- This plate floats on four rubber dampers and carries the passive pivot of a tilting rotor unit on a drone.
- Datum: centre of the tilting unit, y along the pivot axis, z = 0 on that axis and in the middle of the plate's thickness.
- Damper necks, 10 mm: at x = ±44, y = 142 and x = ±31, y = 156.5.
- The bearing's middle is at y = 147. Its housing comes in two halves, above and below the plate, joined by M3 screws at x = ±15.3, y = 145.5. A boss 22 mm wide passes through the plate, as far as y = 153.6.
- The plate is pushed on from outside, after the upper half is on its bearing.
- The moving ring reaches y = 127; only a 12 mm round nose goes on to the bearing.
- Loads: 4.9 N across the axis in any direction, or 9.8 N along it.
- Twenty a year; low mass matters.

The plate must slide in from outside round a housing already in place, so its middle is a slot open toward the ring. The slot is 22.4 mm wide and ends at y = 154.2, which leaves 0.2 mm at each side of the boss and 0.6 mm behind it.

The dampers' mean position is y = 149.25, only 2.25 mm from the bearing's middle, so a cross load hardly tips the plate. Each side carries half of it, 2.45 N, from the housing screws to dampers some 22 mm farther out: a bending moment of 54 N mm.

The open slot leaves only the back to join the two sides. I use 3.2 mm FR4 for stiffness there, and rout windows to save mass, with bars left round them for the load: one in each wing and a long one behind the slot. The front edge at y = 134.5 stays 7.5 mm clear of the moving ring. Drilling and routing give the whole shape from one side.

The model, in CadQuery:

```python
"""Bearing plate. Floating plate round a pivot; x and y from the tilting unit's centre, z = 0 on the plate's underside, 1.6 below the pivot axis."""

import cadquery as cq

SHEET = 3.2
ROUTER_R = 0.6  # all corners of the outline, the slot's included
PLAY = 0.2  # printed fits
M3_CLEAR = 3.4
DAMPERS = [(44, 142), (31, 156.5)]
DAMPER_NECK = 10
WING = [(50, 134.5), (52, 137), (52, 146), (37, 163), (31, 166.5)]
OUTER_BEARING_AT = 147
PLATE_HOUSING_BACK = 7
PLATE_HOUSING_SCREWS = [(15.3, -1.5), (-15.3, -1.5)]
HOUSING_BOSS = 11  # half the width that passes through the sheet


def rounded(corners, radius):
    """A sheet-thick polygon with round corners."""
    return cq.Workplane("XY").polyline(corners).close().extrude(SHEET).edges("|Z").fillet(radius)


def across(points):
    return [(-x, y) for x, y in reversed(points)]


slot, slot_end = HOUSING_BOSS + PLAY, OUTER_BEARING_AT + PLATE_HOUSING_BACK + PLAY
side = [(slot, slot_end), (slot, WING[0][1]), *WING]
window = [(20.5, 137.5), (36.5, 137.5), (36.5, 147.5), (26, 149), (20.5, 154)]
back_window = [(-20, 157.7), (20, 157.7), (22.5, 163), (-22.5, 163)]

plate = rounded(side + across(side), ROUTER_R)
for corners in [window, across(window), back_window]:
    plate = plate.cut(rounded(corners, 1.5))

plate = (
    plate.faces(">Z")
    .workplane(origin=(0, 0, 0))
    .pushPoints(DAMPERS + across(DAMPERS))
    .hole(DAMPER_NECK)
    .faces(">Z")
    .workplane(origin=(0, 0, 0))
    .pushPoints([(x, OUTER_BEARING_AT + y) for x, y in PLATE_HOUSING_SCREWS])
    .hole(M3_CLEAR)
)

result = plate
```
